Upper arm of a paint robot. Datum: the shoulder axis; z along the arm, y left from mid-plane.

- Left: gearbox output face at y 120, Ø180, with a Ø50 pilot bore, and ten M12 threads and two Ø12 pin holes on Ø148.
- Right: a crank's Ø170 hub, in a bearing 215 across and 22 wide, outer face at y −119.5.
- Elbow, 1,200 up: a shaft in two taper rollers 55 × 100, outer faces at y 6 and 92.
- Inside swing two elbow rods, y −81 to −27, and a Ø120 spring can centred at y 35 and pinned at z 1,060. They are fitted after the arm.
- The gear cases leave 126 either side of mid-plane near the shoulder axis, and 179 from 136 outward.
- The arm also carries a cable harness at y 64, a valve and hose box on its left side (four M8 screws), and at its foot, at y 156, a buffer that rests it on the shoulder's body.
- Peak loads: 4,000 N·m at the shoulder, 50 kN per rod, 16.5 kN from the spring.
- Arm weight loads the shoulder motor.
- 300 a year.

The arm is a box with machinery inside, so the question is how to get in. I leave the right side open and close it with screwed panels, which also stiffen the box against twist. Rods and spring can then be fitted and reached.

Weight counts at the shoulder, so it is A356, sand-cast round one core, with 9 mm side walls and a left wall of about 10. At mid-length the arm is some 335 mm wide. Even if the left wall took the full 4,000 N·m alone, it would see 4,000,000 / (10 × 335² / 6) = 21 MPa.

The foot is a fork. The left ear is screwed to the gearbox. The right ear carries the crank's bearing, so the rods' pull closes inside the arm and the gearboxes don't bear it. Some tilt still reaches them: the inner rod pulls at y −40, 68.5 inboard of the bearing's middle, and one narrow bearing can't hold that couple. At the peak it is 50 × 0.0685 = 3.4 kN·m, and the gearboxes' main bearings must be rated for it.

At the top a hub holds both taper rollers, tied to the walls by a web. A deep boss under it takes the spring's pin. All seats are bored from the two sides.

CAD program (build123d, mm):

```python
"""Vertical arm."""

from collections import namedtuple
from functools import cache
from math import acos, atan2, cos, degrees, hypot, radians, sin
from build123d import *

ARM_LENGTH = 1200  # axis 2 to axis 3
STOCK = 3
DRAFT = 1.2
Metric = namedtuple("Metric", "pitch core clear sink head key")
METRIC = {3: Metric(0.5, 2.5, 3.4, 6.2, 5.5, 2.5), 4: Metric(0.7, 3.3, 4.5, 7.6, 7, 3), 5: Metric(0.8, 4.2, 5.5, 9.5, 8.5, 4),
          6: Metric(1, 5, 6.6, 11, 10, 5), 8: Metric(1.25, 6.8, 9, 15, 13, 6), 10: Metric(1.5, 8.5, 11, 18, 16, 8),
          12: Metric(1.75, 10.2, 13.5, 20, 18, 10), 16: Metric(2, 14, 17.5, 26, 24, 14), 20: Metric(2.5, 17.5, 22, 33, 30, 17)}
Dowel = namedtuple("Dowel", "piece d length tight free")  # ISO 2338 and its reamed holes
DOWEL = Dowel("Dowel", 8, 20, 7.98, 8.03)
LARGE_DOWEL = Dowel("Large dowel", 12, 30, 11.97, 12.02)
LARGE_DIAMOND_PIN = LARGE_DOWEL._replace(piece="Large diamond pin")
Screws = namedtuple("Screws", "d length seats kind", defaults=["ISO4762"])
AXES = {"X": Vector(1, 0, 0), "Y": Vector(0, 1, 0), "Z": Vector(0, 0, 1)}


def tight(d):
    """The bore that holds an outer ring."""
    return round(d - max(2, round(0.06 * d) - 1) / 100, 2)


def across(axis, at):
    """The sketch plane across an axis: (y, z) for X, (x, z) for Y, (x, y) for Z."""
    return {"X": Plane.YZ.offset(at), "Y": Plane.XZ.offset(-at), "Z": Plane.XY.offset(at)}[axis]


def toward(side):
    return AXES[side[1]] * (1 if side[0] == "+" else -1)


def seats(side, at, points):
    """Places on a face that looks toward side."""
    return [Plane(across(side[1], at).from_local_coords(tuple(p)), z_dir=toward(side)).location for p in points]


def polar(radius, angle, centre=(0, 0)):
    return centre[0] + radius * cos(radians(angle)), centre[1] + radius * sin(radians(angle))


def bolt_circle(radius, count, first=0, centre=(0, 0)):
    return [polar(radius, first + 360 * k / count, centre) for k in range(count)]


def grid(us, vs):
    return [(u, v) for u in us for v in vs]


def carried(frame, screws):
    return screws._replace(seats=[frame * seat for seat in screws.seats])


def tangent(a, b):
    """The outward normal, in degrees, of the straight from circle a to circle b."""
    return degrees(atan2(b[1] - a[1], b[0] - a[0]) - acos(max(-1, min(1, (a[2] - b[2]) / hypot(b[0] - a[0], b[1] - a[1])))))


def outline(circles, inset=0):
    """The face that a belt encloses on its way anticlockwise round circles (u, v, radius); a negative radius is a hollow."""
    circles = [(u, v, r - inset) for u, v, r in circles]
    edges = []
    for before, here, after in zip(circles[-1:] + circles, circles, circles[1:] + circles[:1]):
        come, go, r = tangent(before, here), tangent(here, after), here[2]
        if r:
            sweep = (go - come) % 360 if r > 0 else -((come - go) % 360)
            edges.append(Edge.make_three_point_arc(*(polar(r, come + sweep * t, here) for t in (0, 0.5, 1))))
        edges.append(Edge.make_line(polar(r, go, here), polar(after[2], go, after)))
    return Face(Wire(edges))


def rounded(*corners):
    """The circles of an anticlockwise polygon with filleted corners (u, v, radius)."""
    circles = []
    for before, here, after in zip(corners[-1:] + corners, corners, corners[1:] + corners[:1]):
        come, go = (Vector(here[:2]) - Vector(before[:2])).normalized(), (Vector(after[:2]) - Vector(here[:2])).normalized()
        turn = come.cross(go).Z
        centre = Vector(here[:2]) + (go - come) * (here[2] / abs(turn))
        circles.append((centre.X, centre.Y, here[2] if turn > 0 else -here[2]))
    return circles


def oblong(u0, u1, v0, v1, r=0):
    return rounded((u0, v0, r), (u1, v0, r), (u1, v1, r), (u0, v1, r))


def rectangle(u0, u1, v0, v1, r=0):
    return outline(oblong(u0, u1, v0, v1, r))


def disc(d, centre=(0, 0)):
    return Face(Wire.make_circle(d / 2, Plane((*centre[:2], 0))))


def polygon(points):
    return Face(Wire.make_polygon([tuple(p) for p in points]))


def chamfered(profile):
    """The points of a turned section; a corner (radius, z, size) is chamfered."""
    points = []
    for before, here, after in zip(profile[-1:] + profile, profile, profile[1:] + profile[:1]):
        if len(here) == 2:
            points.append(here)
        else:
            points += [polar(here[2], degrees(atan2(p[1] - here[1], p[0] - here[0])), here) for p in (before, after)]
    return points


def section(profile):
    return Plane.XZ * polygon(chamfered(profile))


def ring(bore, outside, z0, z1, edge=0):
    return [(*p, edge) if edge and p[0] else p for p in ((bore / 2, z0), (outside / 2, z0), (outside / 2, z1), (bore / 2, z1))]


def block(sketch, axis, start, end, draft=0, edge=0):
    """A sketch extruded along an axis; it narrows toward its end by the draft, and edge rounds that end."""
    plane = across(axis, start)
    with BuildPart() as body:
        extrude(sketch, abs(end - start), dir=(0, 0, 1), taper=draft)
        if edge:
            fillet(body.edges().group_by(Axis.Z)[-1], edge)
    return plane.location * (body.part if plane.z_dir.dot(AXES[axis]) * (end - start) > 0 else body.part.mirror(Plane.XY))


def turned(profile):
    with BuildPart() as body:
        revolve(section(profile), Axis.Z)
    return body.part


def cut(*solids):
    add(list(solids), mode=Mode.SUBTRACT)


def pad(*sizes, **form):
    add(block(*sizes, **form))


def pocket(*sizes, **form):
    cut(block(*sizes, **form))


def bore(seat, d, depth, lead=0.5):
    """A seat with a lead-in, down from a place."""
    cut(seat * turned([(0, -depth), (d / 2, -depth), (d / 2, -lead), (d / 2 + lead, 0), (0, 0)]))


def drill(places, d, depth, above=0, pointed=False):
    tool = turned([(0, -depth - 0.3 * d * pointed), *ring(0, d, -depth, above)[1:]])
    cut(*(place * tool for place in places))


def clear(screws, depth, sunk=0):
    """Clearance holes down from the screws' heads, and counterbores up from them."""
    size = METRIC[screws.d]
    head = [(size.sink / 2, 0), (size.sink / 2, sunk)] if sunk else []
    tool = turned([(0, -depth), (size.clear / 2, -depth), (size.clear / 2, 0), *head, (0, sunk)])
    cut(*(seat * tool for seat in screws.seats))


def tap(screws, grip, through=0):
    """Tapped holes that begin grip under the heads: blind, or through a wall of that thickness."""
    size, r = METRIC[screws.d], screws.d / 2
    end = screws.length + 1.5 * size.pitch
    floor = end + 2 * size.pitch
    blind = [(0, -floor - 0.3 * size.core), (size.core / 2, -floor), (size.core / 2, -end), (r, -end), (r, -grip), (0, -grip)]
    tool = turned(ring(0, screws.d, -grip - through, -grip) if through else blind)
    cut(*(seat * tool for seat in screws.seats))


def dowel_seats(places, dowel=DOWEL):
    """Reamed holes that hold dowels, in the piece under a joint."""
    drill(places, dowel.tight, dowel.length / 2)
    drill(places, dowel.d - 0.2, dowel.length / 2 + 1.5)


GEARS_Y = 228
OUTPUT_Y = 120
OUTPUT_PILOT = 50
OUTPUT_SCREWS = Screws(12, 55, seats("-Z", OUTPUT_Y - 35 - GEARS_Y, bolt_circle(74, 10, 18)))
OUTPUT_DOWELS = seats("+Z", OUTPUT_Y - GEARS_Y, bolt_circle(74, 2))


def flank(side, y, points, out=1):
    """Places on the left (1) or right (-1) side that look outward (1) or inward (-1)."""
    return seats("+Y" if side * out > 0 else "-Y", side * y, points)


ARM_HALF, ARM_WALL, PANEL, HEAD_R, ARM_MOUTH, EAR_Y, ARM_FLANGE = 110, 9, 8, 136, 140, 83, 204
ARM_FACE = PANEL - ARM_HALF
AXIS_3 = (0, ARM_LENGTH)
ARM_KNEE, ARM_CHEST = (152, 250, 40), (30, 790, 100)
ARM_PLAN = [(0, 0, 126), (176, 140, -30), ARM_KNEE, ARM_CHEST, (112, 1084, -22), (*AXIS_3, HEAD_R), (-HEAD_R - 30, 1095, -30), (-150, 1010, 38), (-95, 880, 100), (-105, 300, 70)]
PANEL_SEAM = 782
LOWER_BOLTS = [(145, 170), (171, 345), (147, 555), (123, 762), (-179, 762), (-172, 555), (-165, 345), (-148, 170)]
UPPER_BOLTS = [(118, 802), (84, 1040), polar(124, 0, AXIS_3), polar(124, 66, AXIS_3), (-177, 1000), (-181, 802)]
SHORT_BOSSES = {LOWER_BOLTS[-2]: ARM_HALF, UPPER_BOLTS[1]: 40}  # these end short of the harness and of the inner rod
LOWER_SCREWS, UPPER_SCREWS = (Screws(8, 25, seats("-Y", -ARM_HALF, bolts), "ISO7380") for bolts in (LOWER_BOLTS, UPPER_BOLTS))  # the panels close the section against twist
MOUNTING_HOLES = [(40, 426), (32, 505), (22, 585), (52, 630), (81, 663), (84, 764), (52, 768), (74, 822), (32, 812), (56, 882), (28, 850), (44, 987), (12, 1014)]
LEFT_PLUGS = Screws(8, 8, seats("+Y", ARM_HALF, MOUNTING_HOLES), "ISO7380")
LOWER_PLUGS = Screws(8, 8, seats("-Y", -ARM_HALF, [p for p in MOUNTING_HOLES if p[1] < PANEL_SEAM] + [(-100, 391), (-120, 548), (-110, 598), (-145, 627), (-150, 730)]), "ISO7380")
CHEST_ANGLE = tangent(ARM_KNEE, ARM_CHEST)
CHEST_X, CHEST_Z = polar(ARM_KNEE[2], CHEST_ANGLE, ARM_KNEE)
CHEST = Pos(CHEST_X, ARM_FACE - STOCK, CHEST_Z) * Rot(0, -CHEST_ANGLE, 0) * Rot(0, 0, DRAFT) * Pos(0, STOCK - ARM_FACE, 275)  # middle of the front panel
CHEST_PANEL = 4
CHEST_SCREWS = Screws(6, 12, seats("+X", CHEST_PANEL, grid((-68, 68), (-195, -65, 65, 195))), "ISO7380")
EAR_RIM, EAR_SWEEP = 77, 70
FORK_BEARING = (170, 215, 22)
FORK_OUTSIDE, FORK_INSIDE, FORK_WEB, FORK_TOP = -122, -99, -78, 152
FORK_ARCH = [(-5, 335, 121), (195, 790, -100), (-42, 960, 150), (-255, 790, -100)]  # its web runs out along both walls, under the panel
REST_X, REST_Y, REST_Z, REST_HALF, REST_THICK = 157, 156, -20, 17, 42  # with its brake released, the arm settles forward until this buffer meets the body
REST_STUD = Screws(8, 10, seats("-Z", REST_Z, [(REST_X, REST_Y)]))
REST_SEAT = oblong(REST_X - 40, REST_X + 40, REST_Z - 20, REST_Z, 9.5)
CRANK_R = 88
CRANK_LOBE = 32
ROD_THICK = 20
ROD_YS = (-78, -50)
ROD_SHANK = 25
ROD_STEP = (ROD_SHANK - ROD_THICK) / 2
ROD_WAY, ROD_WAY_Y = rounded((-118, 0, 10), (78, 0, 10), (78, 600, 10), (-148, 600, 10)), ROD_YS[0] - ROD_STEP - 3.5
LINK_THICK = 25
LINK_PLAY = 0.5
PIN_D = 30
ANCHOR_Y = 22
HOOK_Z = 1060
HOOK_Y = ANCHOR_Y + LINK_THICK + 2 * LINK_PLAY
TAPER_BEARING = (55, 100, 22.75)
HUB_END, HUB_FACE, HUB_RECESS, HUB_WAIST, RIGHT_CONE, LEFT_CONE = 9, 103, 140, 88, 6, 92
HEAD_FLOOR, HUB_WEB, HUB_ARCH = 86, (19, 41), [(-30, 800, 160), (0, HOOK_Z - 2, 69)]  # a web ties the hub's free end to both walls
Pin = namedtuple("Pin", "d depth journal head_d head screw")
ANCHOR_PIN, HOOK_PIN = (Pin(PIN_D - 0.01, depth, LINK_THICK + 2 * LINK_PLAY, 44, 4, Screws(12, length, seats("+Z", 10, [(0, 0)]))) for depth, length in ((18, 40), (36, 70)))
HARNESS_Y, HARNESS_SLOT, CLIP_RISE, CLIP_TAB, CLIP_BAND = 64, (46, 82), 19, 30, 2
CLIPS = [Pos(x, HARNESS_Y, z) * Rot(0, lean, 0) for x, z, lean in ((-62, 212, -58), (-139, 285, -16), (-143, 500, 0), (-128, 880, 0))]
CLIP_SCREW = Screws(6, 12, seats("-Y", CLIP_RISE - CLIP_BAND, [(CLIP_TAB, 0)]), "ISO7380")
ARM_EARTH = Screws(6, 12, seats("-Y", EAR_Y, [(-45, 150)]))
LOAD_RING = (120, 176, EAR_Y + 2, EAR_Y + 8)


def between(plan, z0, z1):
    return outline(plan).cut(rectangle(-300, 300, -300, z0), rectangle(-300, 300, z1, 2 * ARM_LENGTH)).face()


def ear_section():
    """What is open between the ears, seen from the front."""
    return outline(rounded((FORK_WEB, -200, 0), (EAR_RIM, -200, 0), (EAR_RIM, ARM_MOUTH, EAR_SWEEP), (FORK_WEB, ARM_MOUTH, 30)))


@cache
def vertical_arm_outside():
    parting = ARM_FACE - STOCK
    with BuildPart() as arm:
        pad(outline(ARM_PLAN), "Y", parting, ARM_HALF, DRAFT, edge=10)
        pad(disc(ARM_FLANGE), "Y", ARM_HALF, OUTPUT_Y + STOCK, 10)
        pad(between(ARM_PLAN, -200, FORK_TOP), "Y", parting, FORK_OUTSIDE, 20)
        for start, end in ((100, ARM_HALF - 2), (REST_X - REST_HALF, REST_Y + REST_HALF)):
            pad(outline(oblong(start, REST_X + REST_HALF, REST_Z, REST_Z + REST_THICK, 5), -6), "Y", parting, end, DRAFT, edge=2)
    return arm.part


@cache
def vertical_arm_room():
    start, floor = ARM_FACE - STOCK, ARM_HALF - ARM_WALL - 1
    with BuildPart() as room:
        pad(outline(ARM_PLAN, ARM_WALL), "Y", start, floor, DRAFT, edge=5)
        for at in LOWER_BOLTS + UPPER_BOLTS:
            drill(seats("-Y", start, [at]), 20, SHORT_BOSSES.get(at, 2 * ARM_HALF))
        pocket(rectangle(-250, 250, -200, ARM_MOUTH + 60), "Y", ARM_HALF, EAR_Y, 30)
        pocket(disc(130, AXIS_3), "Y", ARM_HALF, HUB_END, 2)
        pocket(rectangle(-250, 250, HOOK_Z - 45, ARM_LENGTH + 200), "Y", ARM_HALF, HEAD_FLOOR, 50)
        pocket(disc(58, (0, HOOK_Z)), "Y", ARM_HALF, HOOK_Y - 2, 2)
        pocket(rectangle(-8, 8, HOOK_Z, ARM_LENGTH), "Y", ARM_HALF, HOOK_Y + 6, 1.5)
        pocket(rectangle(-250, 250, HUB_ARCH[0][1], ARM_LENGTH + 50).cut(outline(HUB_ARCH)).face(), "Y", *HUB_WEB)
        for clip in CLIPS:
            post = (clip * CLIP_SCREW.seats[0]).position
            pocket(disc(22, (post.X, post.Z)), "Y", ARM_HALF, HARNESS_Y + CLIP_RISE, 3)
        pocket(rectangle(-250, 250, -200, FORK_ARCH[2][1]).cut(outline(FORK_ARCH)).face(), "Y", start, FORK_WEB)
        for plug in LOWER_PLUGS.seats[-2:]:
            pad(disc(24, (plug.position.X + 3, plug.position.Z)), "Y", start, ARM_FACE + 2, 10)
        pad(ear_section(), "X", -250, 250)
        pad(outline(ROD_WAY), "Y", FORK_WEB, ROD_WAY_Y, edge=3)
        pad(outline([(0, 0, CRANK_R + CRANK_LOBE + 9), (0, -40, CRANK_R + CRANK_LOBE + 19)]), "Y", FORK_WEB, FORK_INSIDE, edge=4)
        pad(rectangle(-250, 250, -60, 40), "Y", FORK_WEB, FORK_INSIDE)
        add(block(rectangle(100, 250, -60, 60), "Y", start, FORK_WEB) - block(outline(ARM_PLAN), "Y", start, 0, DRAFT))
        pad(disc(FORK_BEARING[1] - 2 * STOCK), "Y", FORK_OUTSIDE, FORK_INSIDE)
        pad(disc(HUB_WAIST - 2 * STOCK, AXIS_3), "Y", 0, ARM_HALF)
        add(CHEST * block(rectangle(-40, 45, -160, -15, 35), "X", -14, 5))
        add(CHEST * block(rectangle(-40, 45, 55, 175, 35), "X", -14, 5))
        add(block(rectangle(*HARNESS_SLOT, ARM_LENGTH + 10, ARM_LENGTH + 180, 16), "X", -160, 160) - block(disc(200, AXIS_3), "Y", 0, ARM_HALF))
    return room.part


def pin_seat(seat, pin, through=0):
    """The seat and thread of a link's pin."""
    bore(seat, PIN_D, pin.depth)
    tap(carried(seat, pin.screw), pin.screw.seats[0].position.Z + pin.depth, through)


HOOK = seats("-Y", HOOK_Y, [(0, HOOK_Z)])[0]
LEFT_OUTPUT, RIGHT_OUTPUT = (Plane((0, side * GEARS_Y, 0), (1, 0, 0), (0, side, 0)).location for side in (1, -1))
BOX_PLATE = 5
BOX_BACK = ARM_HALF + BOX_PLATE
BOX_SCREWS = Screws(8, 16, seats("+Y", BOX_BACK, grid((-30, -160), (625, 1000))), "ISO7380")

with BuildPart() as arm:
    add(vertical_arm_outside())
    cut(vertical_arm_room())
    pocket(rectangle(-250, 250, FORK_TOP, 2 * ARM_LENGTH), "Y", FORK_OUTSIDE, ARM_FACE)
    pocket(disc(ARM_FLANGE), "Y", OUTPUT_Y, OUTPUT_Y + STOCK)
    bore(flank(1, OUTPUT_Y, [(0, 0)])[0], OUTPUT_PILOT, OUTPUT_Y - EAR_Y)
    bore(seats("-Y", FORK_OUTSIDE, [(0, 0)])[0], FORK_BEARING[1] - 0.08, FORK_INSIDE - FORK_OUTSIDE)
    pocket(outline(REST_SEAT), "Y", REST_Y - REST_HALF, REST_Y + REST_HALF)
    tap(REST_STUD, 0)
    tap(ARM_EARTH, 0)
    for clip in CLIPS:
        tap(carried(clip, CLIP_SCREW), CLIP_BAND)
    pocket(disc(LOAD_RING[1] + 2), "Y", EAR_RIM, LOAD_RING[3])
    clear(carried(LEFT_OUTPUT, OUTPUT_SCREWS), 35)
    dowel_seats([LEFT_OUTPUT * OUTPUT_DOWELS[0]], LARGE_DIAMOND_PIN)
    pocket(disc(HUB_RECESS, AXIS_3), "Y", HUB_FACE, ARM_HALF)
    pocket(disc(HUB_WAIST, AXIS_3), "Y", 0, ARM_HALF)
    bore(flank(1, HUB_FACE, [AXIS_3])[0], tight(TAPER_BEARING[1]), HUB_FACE - LEFT_CONE + TAPER_BEARING[2])
    bore(flank(1, HUB_END, [AXIS_3], -1)[0], tight(TAPER_BEARING[1]), RIGHT_CONE + TAPER_BEARING[2] - HUB_END)
    drill([HOOK], 60, 0, above=5)
    pin_seat(HOOK, HOOK_PIN, through=ARM_HALF - HOOK_Y - HOOK_PIN.depth)
    tap(LOWER_SCREWS, PANEL)
    tap(UPPER_SCREWS, PANEL)
    tap(LEFT_PLUGS, 0, through=11)
    tap(BOX_SCREWS, BOX_PLATE, through=11)
    tap(carried(CHEST, CHEST_SCREWS), CHEST_PANEL - 1, through=26)

result = arm.part
```
